Each front leg of a rover bends at a welded knee. The joint needs support on its underside, inside the bend.

- Two 38 mm tubes of 6061-T6, with 5 mm walls, meet in a mitre. The angle between them is 139°. The datum is the point where their axes cross.
- A kerb blow closes the knee with 355 N·m. The moment hardly falls along the upper tube.
- Metal near a weld yields at 110 MPa.
- A cable tie, 3.6 mm wide and 1.2 mm thick, goes round the lower tube 37 mm from the datum, measured along the tube. It must still pass.
- Left and right legs mirror each other; one shape for both is wanted.
- Two a year, used outdoors.

At 355 N·m the bare tube, with a section modulus of 3,800 mm³, reaches 93 MPa right at its mitre weld. That is close to 110, so I give the load a second path across the inside of the bend, where the blow presses.

A flat plate in the plane of the two tubes does this. It is laser-cut from 5 mm 6061-T6, the same alloy and thickness as the tube walls, so it welds to them evenly. It reaches 70 mm along each tube and ends in toes only 4 mm high, to avoid a sudden step in stiffness.

It does not relieve the upper tube beyond its toe, which still sees about 92 MPa. That margin stays thin.

A 7 mm hole centred on the lower tube's edge leaves a half-round notch for the tie. Being flat, the plate turns over to fit the other leg.

The model, in CadQuery:

```python
"""Knee gusset."""

import math
import cadquery as cq

TRACK = 940
AXLE_PITCH = 600
BOX_YAW = 30
BOX_FLOOR = 428
BASE_H = 70
PIVOT_FLANGE_T = 8
LIP = 3
TUBE_D = 38
GUSSET_L, GUSSET_T, GUSSET_TOE = 70, 5, 4  # under the knee, behind the harness
ROCKER_Z = 515
ROCKER_SPAN = 56  # over the two 6005
ROCKER_HUB_W, ROCKER_HUB_L = 48, 64
LEVER_T = 5
KNEE = (352, -300, 566)
ANKLE = 170  # from the steering axis to the bend of its leg
LEG_Z = BOX_FLOOR + BASE_H / 2
FRAME_HALF = 190
PIVOT_PLATE_T = 8


def sin(a):
    return math.sin(math.radians(a))


def cos(a):
    return math.cos(math.radians(a))


ROCKER_X = FRAME_HALF + PIVOT_PLATE_T
ROCKER_FLANGE = ROCKER_SPAN + LIP + 2 + PIVOT_FLANGE_T
ROCKER_HUB_X = ROCKER_X + ROCKER_FLANGE + LEVER_T + ROCKER_HUB_W / 2

TIES = {"Shin tube": 0.2}

hip = cq.Vector(ROCKER_HUB_X, -ROCKER_HUB_L / 2, ROCKER_Z + 16)
knee = cq.Vector(*KNEE)
ankle = cq.Vector(TRACK / 2 - ANKLE * sin(BOX_YAW), -AXLE_PITCH + ANKLE * cos(BOX_YAW), LEG_Z)
thigh, shin = knee - hip, ankle - knee
half = math.degrees(thigh.getAngle(shin)) / 2  # half the angle of the bend


def under(along, below=0):
    return (
        along * cos(half) - (TUBE_D / 2 + below) * sin(half),
        along * sin(half) + (TUBE_D / 2 + below) * cos(half),
    )


toe = [under(GUSSET_L), under(GUSSET_L, GUSSET_TOE)]
x, y = under(TIES["Shin tube"] * shin.Length)
gusset = (
    cq.Workplane("XY")
    .workplane(offset=-GUSSET_T / 2)
    .polyline([(0, TUBE_D / 2 / cos(half)), *toe, *[(-u, v) for u, v in toe[::-1]]])
    .close()
    .extrude(GUSSET_T)
    .pushPoints([(x, y)])
    .circle(7 / 2)
    .cutThruAll()  # lets the harness's tie pass
)

result = gusset
```
